Behind the front sheet of a drinks kiosk, this part holds the sheet's end and backs an ordering terminal. It is carried by the inner face of an upright steel tube.

Take that face as x = 0, inward positive, and the lower stud as z = 0. The sheet's two M5 studs are at x 22, z 0 and 210. Four M5 terminal screws are at x 78 and 198, z 10 and 180. All get 20 mm washers, and the frame may put your part 3.5 mm off either way. A cable grommet with a 26 mm flange sits at x 138, z 95.

The terminal covers x 2 to 274 and z -80 to 540. Someone may push it with 300 N at any point. A post starts at x 220, 10.5 mm behind the sheet; the sheet's folds lie at z -40 and 260. The left and right sides need one each: 300 a year, indoors.

A push at the terminal's far top corner both bends and twists this piece near its weld to the tube. A flat plate of 218 × 250 mm, 5 mm thick, reaches all six fixings and stops 2 mm short of the post. If the frame brings the two closer, the plate still passes 5.5 mm in front of it.

The weakest section crosses the two stud holes, where 226 mm is left. Bending gives 300 × 252 / (226 × 5² / 6) = 80 MPa. Twist gives 300 × 435 / (226 × 5² / 3) = 69 MPa. Together that is about 144 MPa, against 235 for S235, without counting any help from the post.

The six fixing holes are 12 mm, so M5 threads can move 3.5 mm each way. A 20 mm washer still covers the hole at that offset. The cable hole is 44 mm, which clears the grommet's flange wherever the weld puts the plate.

It is laser-cut with no bends, so the same piece turned over serves the other side.

The part in CadQuery (millimetres):

```python
"""Terminal plate."""

import cadquery as cq

TUBE = 45
HALF = 875
INNER = HALF - TUBE
BAND_Z = (680, 980)
STUD_X = INNER - 22
BAND_STUD_Z = (720, 930)
FLOAT_HOLE = 12
TERMINAL_X = 692
TERMINAL_Z = 950
TERMINAL_BOLTS, TERMINAL_PLATE_T = [(x * 60, z) for x in (-1, 1) for z in (-220, -50)], 5
BAND_STUDS = [(STUD_X, z) for z in BAND_STUD_Z]


def terminal_spots(spots):
    return [(TERMINAL_X + u, TERMINAL_Z + v) for u, v in spots]


TERMINAL_FEED = (0, -135)


def make_terminal_plate():
    """Welded to the upright tube: it holds the front sheet's end, and takes a lean on the terminal. The left one is turned over.
    x and z are the kiosk's: the tube's face is at x = 830, inward is toward smaller x, and the lower stud is at z = 720"""
    t = TERMINAL_PLATE_T
    x0, x1 = TERMINAL_X - 80, INNER
    z0, z1 = BAND_Z[0] + 20, BAND_Z[1] - 30
    face = cq.Workplane("XZ", origin=(0, -t / 2, 0))
    return (
        cq.Workplane("XZ", origin=((x0 + x1) / 2, 0, (z0 + z1) / 2))
        .box(x1 - x0, z1 - z0, t)
        .edges("|Y")
        .fillet(3)
        .copyWorkplane(face)
        .pushPoints(BAND_STUDS + terminal_spots(TERMINAL_BOLTS))
        .hole(FLOAT_HOLE)
        .pushPoints(terminal_spots([TERMINAL_FEED]))
        .hole(44)
    )


result = make_terminal_plate()
```
